A threaded clip draws the evaporating flask of a rotary evaporator onto its ground cone. This part swings behind the flask's rim and passes on the clip's pull. The datum is the flask's axis.

- Pivot: a line across the clip, 12 mm to one side of the axis and 28 mm before the rim's back face. Two shoulders, 4 mm across and 4 mm long, start 54.8 mm apart and point outward. Each ends in a screw head 8.5 mm across, and a 4 x 1.5 mm O-ring under it gives friction.
- Flask: rim 42 mm across; neck 32.6 mm where the latch swings past it, 32 to 33.7 mm with tolerance.
- It must snap in behind the neck before the clip is tightened, and stay where it is put when open.
- It must not open while the clip is tight.
- Pull: about 50 N, hand-tight, estimated. It turns with the flask at up to 280 rpm.
- Solvent drips on it, above a bath at up to 180 °C.
- 3,000 a year, worked by hand.

Solvent and heat from the bath lead to PPS with 40% glass, injection-moulded. It is stiff but stands little strain, about 1.2%, and that sets the snap.

A 3.5 mm fork reaches round the neck. Its slot has 18.4 mm radius, so it laps the 21 mm rim by 2.6 mm. It bears on both sides of the pivot line. Swinging it would press one side into the rim, so a tight clip bars it.

Each prong has a tongue 1.2 mm thick, with a round nose 17 mm from its root. The noses are 31.8 mm apart, so the neck pushes each aside by 0.4 mm, and the widest neck, 33.7 mm, by 0.95 mm. The strain is then 1.5 x 1.2 x 0.95 / 17² = 0.59%. A snap worked at every change of flask should stay at about 0.6%. A tongue 1.5 mm thick, with its nose 14 mm from the root, would reach 1.09%, and so near the breaking strain it would soon crack. The slimmer tongue snaps with under a third of that one's force. The slit behind is 1.2 mm wide, and its far wall stops the nose after about 1 mm, at 0.62%. Shut, the noses lie past the neck's widest part and are unloaded.

The tongues stand 0.4 mm off the rim, so the clip's pull doesn't pinch them.

At each pivot the ear leaves 1.2 mm of shoulder for the 1.5 mm O-ring, whose squeeze holds the latch open. The snap force must be measured.

The part in CadQuery (millimetres):

```python
"""Latch."""

from math import radians, tan
import cadquery as cq


def slope(length, angle):
    return length * tan(radians(angle))


CLIP_Z = 53
LATCH_PIVOT = (-12, 67)
LATCH_Y = 27.5
LATCH_R = 18.4
CONE_Z = 87
FLASK_RIM = 8

LATCH_EYE = 2.8
LATCH_SEATS = [
    cq.Plane(
        origin=(LATCH_PIVOT[0], side * (LATCH_Y - slope(LATCH_PIVOT[1] - CLIP_Z, 0.5)), LATCH_PIVOT[1]),
        xDir=(0, 0, 1),
        normal=(0, side, 0),
    )
    for side in (-1, 1)
]
LATCH_Z, FORK_T = CONE_Z + FLASK_RIM, 3.5
# The tongues are long and thin, so that the widest neck strains them by only 0.59%
TONGUE_TIP, TONGUE_ROOT, TONGUE_T, TONGUE_SLOT, TONGUE_RELIEF, SNAP_X, SNAP_R = 8, 27, 1.2, 1.2, 0.4, 10, 2.5
TONGUE_BACK = LATCH_R + TONGUE_T


def latch_eye(seat):
    """The running hole in an ear, the recess round it, and the finger recess beside it."""
    hole = cq.Workplane(seat).workplane(offset=-1).circle(4.2 / 2).extrude(LATCH_EYE + 1)
    recesses = (
        cq.Workplane(seat)
        .workplane(offset=LATCH_EYE)
        .pushPoints([(0, 0), (17, 0)])
        .circle(10 / 2)
        .extrude(30 - LATCH_EYE)
    )
    return hole.union(recesses)


def tongue_relief():
    """It keeps the tongues off the flask's rim, so that the clip's pull doesn't pinch them."""
    x, y = TONGUE_TIP - TONGUE_SLOT / 2, TONGUE_BACK + TONGUE_SLOT / 2
    return (
        cq.Workplane("XY", origin=((x + 33) / 2, 0, LATCH_Z))
        .rect(33 - x, 2 * y)
        .extrude(TONGUE_RELIEF, taper=5)
    )


x, z = LATCH_PIVOT
ears = (
    cq.Workplane("YX", origin=(x, 0, LATCH_Z))
    .pushPoints([(-LATCH_Y - 1.6, 0), (LATCH_Y + 1.6, 0)])
    .rect(3.2, 18)
    .extrude(LATCH_Z - (z - 8), taper=0.5)
)
ear_profile = (
    cq.Workplane("XZ")
    .moveTo(x - 8, LATCH_Z)
    .lineTo(x - 7.5, z)
    .threePointArc((x, z - 7.5), (x + 7.5, z))
    .lineTo(x + 8, LATCH_Z)
    .close()
    .extrude(40, both=True)
)

# The fork bears on the flask's rim on both sides of the pivot, so it can't swing open until the clip is slackened
fork = (
    cq.Workplane("XY", origin=(0, 0, LATCH_Z))
    .moveTo(-26 + 6, -31)
    .hLineTo(30 - 10)
    .tangentArcPoint((10, 10))
    .vLineTo(-LATCH_R - 1)
    .tangentArcPoint((-1, 1))
    .hLineTo(0)
    .threePointArc((-LATCH_R, 0), (0, LATCH_R))
    .hLineTo(30 - 1)
    .tangentArcPoint((1, 1))
    .vLineTo(31 - 10)
    .tangentArcPoint((-10, 10))
    .hLineTo(-26 + 6)
    .tangentArcPoint((-6, -6))
    .vLineTo(-31 + 6)
    .tangentArcPoint((6, -6))
    .close()
    .extrude(FORK_T, taper=2)
)
latch = ears.intersect(ear_profile).union(fork)

for y in (-LATCH_R, LATCH_R):
    latch = latch.union(
        cq.Workplane(obj=cq.Solid.makeCone(SNAP_R, SNAP_R - slope(FORK_T, 2), FORK_T, cq.Vector(SNAP_X, y, LATCH_Z)))
    )

# the slot frees the tongue, and its far wall keeps it from being bent too far
slot = (
    cq.Workplane("XY", origin=(0, 0, LATCH_Z))
    .moveTo(TONGUE_TIP, 0)
    .vLineTo(TONGUE_BACK)
    .hLineTo(TONGUE_ROOT - 0.5)
    .tangentArcPoint((0.5, 0.5))
    .vLineTo(TONGUE_BACK + TONGUE_SLOT - 0.5)
    .tangentArcPoint((-0.5, 0.5))
    .hLineTo(TONGUE_TIP - TONGUE_SLOT + 1)
    .tangentArcPoint((-1, -1))
    .vLineTo(0)
    .close()
    .extrude(FORK_T, taper=-2)
)
latch = latch.cut(slot).cut(slot.mirror("XZ")).cut(tongue_relief())

for seat in LATCH_SEATS:
    latch = latch.cut(latch_eye(seat))

result = latch
```
